This is the last segment of a robot hand's thumb and of its little finger, one design for both. Datum: hinge axis along x, z toward the tip, grip side toward -y.
- Hinge: a 2 mm pin fixed in a fork with 10.6 mm between its ears and a floor of 6.2 mm radius. The segment bends 0 to 90° toward -y. The ears end 3.6 mm past the pin's axis, and at 0° the segment stops against their back part.
- Opening spring round the pin: 0.3 mm wire, 2.2 mm wide, 3.7 mm across, centred at x = 2.7, with a leg 4.5 mm long in this part.
- Closing cord: 0.8 mm, at x = 0, lying on the pin. It ends here in a 2.6 mm knot that must stay reachable; 47 N, or 141 N stalled.
- Rubber pad: its rear face runs from y = -4.2, z = 6.3 to y = -2.8, z = 19, with a rib 5 mm wide from z = 11 to 16, reaching y = -2.
- The tip must end within 24 mm of the pin.
- 120 a year, dry use.

Cord, spring, pad and knot share a piece 16.6 mm wide and 21.5 mm long from the pin. Sintered PA12 allows the crossing slots without tooling.

The tongue is 10 mm wide with a crowned end of 5.9 mm radius, and turns freely on the pin in a 2.1 mm hole. The spring's pocket lies off to one side, so the cord has its own 1.4 mm lane in the middle. The pocket also keeps the spring wound until the pin goes in.

Past the pin the cord bends over a lip of 3 mm radius, pressed with 47 / (3 × 0.8) = 20 MPa. Stalled, it would be 141 / (3 × 0.8) = 59 MPa, above the 48 MPa or so that sintered PA12 bears, and the cord could groove the lip. The motor's torque limit must therefore hold the cord to 100 N, which gives 42 MPa. It then runs through a 1.2 mm way to a niche in the back. A small thread-forming screw closes the niche and holds the cord's tail, so the cord can be retied from outside.

The pad is bonded to a sloping bed, and a recess with 0.1 mm of play takes its rib and places it. With the cord 1.4 mm from the axis, the pad's middle, 12.6 mm out, presses with about 4.5 N after friction.

The part in build123d (millimetres):

```python
"""Short fingertip."""

import math
from functools import cache
from build123d import *

ADD = Mode.ADD
CUT = Mode.SUBTRACT
X, Y, Z = Vector(1, 0, 0), Vector(0, 1, 0), Vector(0, 0, 1)
SIDES = (-1, 1)
FAR = 70  # reach of a through cut
LEAD = 0.3  # lead-in of bores and shaft ends
PT_PILOT = 1.35
PT_HEAD = 3
TENDON_D = 0.8
TENDON_EYE = 1.2
EYE_RADIUS = 4
KNOT_D = 2.6
TIP_L = 24.5
TIP_SHORTER = 3  # TIP_ROWS, PAD_BED, PAD_KEY_Z and TIP_SCREW_Z are given so much higher than they lie from the pin
PIN_D = 2
PIN_PLAY = 0.1
TONGUE_HALF, TONGUE_R, TONGUE_CROWN, EAR_R = 5, 5.9, 0.8, 3.6
SHOULDER = [(-9, 5.8), (-1, 4.2), (1.5, 4.2), (3, EAR_R), (9, EAR_R)]  # y, z; its back part is the stop at straight
SLOT_W, SLOT_BACK, POCKET_W, POCKET_TOP = 2.6, -1.2, 5.4, -1.2
LEVERS = (6, 3.7, (PIN_D + TENDON_D) / 2)
TONGUE_LIPS = ((-6.3, 9.2, EYE_RADIUS), (-5.4, 7.1, EYE_RADIUS), (-2, 4.8, 3))
SPRINGS = ((0.5, 9, 60, 0), (0.4, 7, 70, 0), (0.3, 6, 70, 2.7))
SPRING_R = 1.7
COIL_GAP = 0.02
TONGUE_LEG = 4.5
LEG_HOLE = 1.2
POCKET_R = 2.25
TONGUE_WAIST = [(-12, -12), (-12, 2), (-3, 0.4), (3, 0.4), (12, 2), (12, -12)]  # y, z: below this line only the crowned end is left
TIP_ROWS = [(-7, 8.3, -6.7, 5.6, 2.5), (5, 8.3, -6.7, 5.6, 2.5), (10, 8.2, -7, 5.2, 2.7), (15, 8.1, -6.8, 4.4, 2.9), (19, 7.9, -6.1, 3.4, 2.9),
            (21.5, 7.3, -5.2, 2.4, 2.8), (23.4, 5.9, -4.1, 1.2, 2.7), (24.2, 4.3, -3.1, 0.3, 2.5), (TIP_L, 2.4, -2.2, -0.6, 2.3)]
PAD_BED = [(-12, 8.3), (-4.2, 9.3), (-2.8, 22), (-2.8, 26), (-12, 26)]  # y, z
PAD_KEY_HALF = 2.5
PAD_KEY_Y = -2
PAD_KEY_Z = (14, 19)
TIP_SCREW_Z, TIP_SCREW_Y, TIP_RAMP, TIP_FACET = 11.5, 3, [(-4.3, 2.9), (-7, 7)], [(4.4, -7.4, 8.6), (8.9, -4.2, 8.6), (8.9, -2.2, 4.4)]
TIP_LANE_W, TIP_SLOT_Y, NICHE_Y, NICHE_DROP, NICHE_L = 1.4, -3, 4.6, 0.6, 4.4  # the flexor's lane beside the end spring, and the knot's niche


def peg(at, way, d, length, mode=ADD):
    """A round boss or hole that starts at a point."""
    with Locations(Plane(Vector(at), z_dir=Vector(way))):
        Cylinder(d / 2, length, align=(Align.CENTER, Align.CENTER, Align.MIN), mode=mode)


def taper(at, way, d0, d1, length, mode=ADD):
    with Locations(Plane(Vector(at), z_dir=Vector(way))):
        Cone(d0 / 2, d1 / 2, length, align=(Align.CENTER, Align.CENTER, Align.MIN), mode=mode)


def channel(points, d, mode=CUT):
    """A way for a tendon or sheath, straight from point to point."""
    for a, b in zip(points, points[1:]):
        run = Vector(b) - Vector(a)
        peg(Vector(a) - run.normalized() * d / 4, run, d, run.length + d / 2, mode)


def taut(circles, axis):
    """A taut cord past circles (centre, radius) that lie square to an axis: the start, end and way of each span. It turns about the axis round a positive radius."""
    spans = []
    for (a, a_r), (b, b_r) in zip(circles, circles[1:]):
        run = b - a - axis * (b - a).dot(axis)
        side = run.normalized().rotate(Axis((0, 0, 0), axis), -math.degrees(math.acos((a_r - b_r) / run.length)))
        start, end = a + side * a_r, b + side * b_r
        spans.append((start, end, (end - start).normalized()))
    return spans


def outline(points, grow=0):
    """A sketch through (u, v) or (u, v, corner radius)."""
    with BuildSketch() as sketch:
        Polygon(*[p[:2] for p in points], align=None)
        for u, v, radius in (p for p in points if len(p) > 2):
            fillet(sketch.vertices().sort_by_distance((u, v, 0))[0], radius)
        if grow:
            offset(amount=grow, kind=Kind.INTERSECTION)
    return sketch.sketch


def across(points, xs, mode=ADD):
    """An outline in y and z, drawn out along x."""
    return extrude(Plane.YZ.offset(min(xs)) * outline(points), abs(xs[1] - xs[0]), dir=X, mode=mode)


def facet(corners, way, mode):
    """A parallelogram through three corners, drawn out along a way."""
    a, b, c = map(Vector, corners)
    extrude(Face(Wire.make_polygon([a, b, c, a + c - b])), way.length, dir=way.normalized(), mode=mode)


def both(half):
    """An outline's right half and its mirror image."""
    return [*half, *[(-p[0], *p[1:]) for p in reversed(half)]]


def polar(radius, degrees):
    return radius * math.cos(math.radians(degrees)), radius * math.sin(math.radians(degrees))


def eased(rows, count):
    """Rows at even steps, on curves through the given ones that never overshoot them."""
    steps = [math.hypot(b[0] - a[0], max(abs(v - u) for u, v in zip(a[1:4], b[1:4]))) for a, b in zip(rows, rows[1:])]
    rates = [[(v - u) / h for u, v in zip(a, b)] for a, b, h in zip(rows, rows[1:], steps)]
    slopes = [rates[0], *([2 * p * q / (p + q) if p * q > 0 else 0 for p, q in zip(a, b)] for a, b in zip(rates, rates[1:])), rates[-1]]
    out = []
    for i in range(count):
        s, k = i * sum(steps) / (count - 1), 0
        while k < len(steps) - 1 and s > steps[k]:
            s, k = s - steps[k], k + 1
        t, h = s / steps[k], steps[k]
        out.append([(1 + 2 * t) * (1 - t) ** 2 * a + t * (1 - t) ** 2 * h * p + t * t * (3 - 2 * t) * b + t * t * (t - 1) * h * q
                    for a, b, p, q in zip(rows[k], rows[k + 1], slopes[k], slopes[k + 1])])
    return out


def on_oval(z, half, y0, y1, fullness, degrees):
    """A point of a full oval, counted round from the middle of its -y side."""
    c, s = polar(1, degrees)
    r = (abs(s) ** fullness + abs(c) ** fullness) ** (-1 / fullness)
    return Vector(half * r * s, (y0 + y1) / 2 - (y1 - y0) / 2 * r * c, z)


def oval(*row):
    return Wire([Edge.make_spline([on_oval(*row, 180 + 15 * k) for k in range(24)], periodic=True, parameters=list(range(25)))])


def flowing(rows, count):
    """A smooth body through oval rows."""
    return Solid.make_loft([oval(*row) for row in eased(rows, count)])


def spring_half(k):
    wire, coils, *_ = SPRINGS[k]
    return coils * (wire + COIL_GAP) / 2


def leg_hole(k, end, z):
    """A point on the hole of a spring's leg, in the fork (end = -1) or the tongue; the leg bears on the back of its hole."""
    return Vector(SPRINGS[k][3] + end * spring_half(k), SPRING_R + (SPRINGS[k][0] - LEG_HOLE) / 2, z)


def barrel(play, mode):
    """The tongue's crowned end, about the pin."""
    half, radius = TONGUE_HALF + play, TONGUE_R + play
    with BuildSketch() as section:
        with BuildLine():
            crown = ThreePointArc((-half, radius - TONGUE_CROWN), (0, radius), (half, radius - TONGUE_CROWN))
            Polyline(crown @ 0, (-half, 0), (half, 0), crown @ 1)
        make_face()
    revolve(Rot(90, 0, 0) * section.sketch, Axis.X, mode=mode)


def tongue(k):
    """The end that turns in the fork of hinge k, about a pin at the origin."""
    wire, _, _, x = SPRINGS[k]
    nest, half = POCKET_R - 0.1, spring_half(k) + wire / 2 + 0.11
    with BuildPart() as waste:
        across(TONGUE_WAIST, (-12, 12))
        barrel(0, CUT)
        for s in SIDES:
            across([(-9, -12), *SHOULDER, (9, -12)], (s * TONGUE_HALF, s * 12))
        across([(-12, POCKET_TOP), (-POCKET_R, POCKET_TOP), (-POCKET_R, -POCKET_R), (POCKET_R, -POCKET_R), (POCKET_R, -12), (-12, -12)], (-POCKET_W / 2, POCKET_W / 2))
        across(both([(POCKET_R, POCKET_R, nest), (POCKET_R, -12)]), (x - half, x + half))
        peg((-12, 0, 0), X, PIN_D + PIN_PLAY, 24)
        for s in SIDES:
            taper((s * (TONGUE_HALF - LEAD), 0, 0), X * s, PIN_D + PIN_PLAY, PIN_D + PIN_PLAY + 4 * LEAD, 2 * LEAD)
        peg(leg_hole(k, 1, TONGUE_LEG + 0.5), -Z, LEG_HOLE, 12)
    add(waste.part, mode=CUT)


def tongue_lip(k, angle=0):
    y, z, lip = TONGUE_LIPS[k]
    return Vector(0, y, z).rotate(Axis.X, angle), lip + TENDON_D / 2


def slot(k, front, back, width):
    """The flexor's slot in the tongue of hinge k, between its saddle and its lip; front and back: y and z of the corners before and behind the lip."""
    y, z, lip = TONGUE_LIPS[k]
    with BuildSketch(Plane.YZ) as side:
        Polygon((-12, -12), (SLOT_BACK, -12), *back, (y, z), *front, (-12, front[-1][1]), align=None)
        Circle(LEVERS[k] - TENDON_D / 2, mode=CUT)
        with Locations((y, z)):
            Circle(lip, mode=CUT)
    extrude(side.sketch, width / 2, both=True, mode=CUT)


@cache
def tip_skin():
    return flowing(TIP_ROWS, 22)


def pad_key(play, mode):
    """The rib under the pad that locates it."""
    y, low, high = PAD_KEY_Y + play, PAD_KEY_Z[0] - play, PAD_KEY_Z[1] + play
    across([(PAD_KEY_Y - 3, low), (y, low + 0.5), (y, high - 0.5), (PAD_KEY_Y - 3, high)], (-PAD_KEY_HALF - play, PAD_KEY_HALF + play), mode)


def fingertip(shorter):
    with BuildPart() as end:
        add(tip_skin())
        across(PAD_BED, (-12, 12), CUT)
        pad_key(0.1, CUT)
        peg((0, TIP_SCREW_Y, TIP_SCREW_Z), Y, PT_HEAD + 0.4, 5, CUT)
        peg((0, TIP_SCREW_Y, TIP_SCREW_Z), -Y, PT_PILOT, FAR, CUT)
    add(Pos(0, 0, -shorter) * end.part)
    for s in SIDES:  # a facet at each corner under the pad
        facet([(s * x, y, z - shorter * (z > EAR_R + 1)) for x, y, z in TIP_FACET], Vector(s * 1.8, -2.4, 0), CUT)
    tongue(2)
    (start, mouth), ramp = tip_way(shorter), [TIP_RAMP[0], (TIP_RAMP[1][0], TIP_RAMP[1][1] - shorter)]
    behind = start + (start - tongue_lip(2)[0]).normalized() * TENDON_EYE / 2
    slot(2, ramp, [(0, 0), (behind.Y, behind.Z)], TIP_LANE_W)
    slot(2, ramp, [(TIP_SLOT_Y, POCKET_TOP), (TIP_SLOT_Y, TIP_RAMP[0][1])], SLOT_W)
    channel([start, mouth], TENDON_EYE)
    peg(mouth, start - mouth, KNOT_D, NICHE_L, CUT)  # the knot lies here; the screw's head shuts it in and holds its tail


def tip_way(shorter):
    """The flexor's straight way in a tip, from its lip to the screw's hole in the back."""
    mouth = Vector(0, NICHE_Y, TIP_SCREW_Z - shorter - NICHE_DROP)
    return taut([(tongue_lip(2)[0], TONGUE_LIPS[2][2] + TENDON_EYE / 2), (mouth, 0)], X)[0][:2]


with BuildPart() as part:
    fingertip(TIP_SHORTER)

result = part.part
```
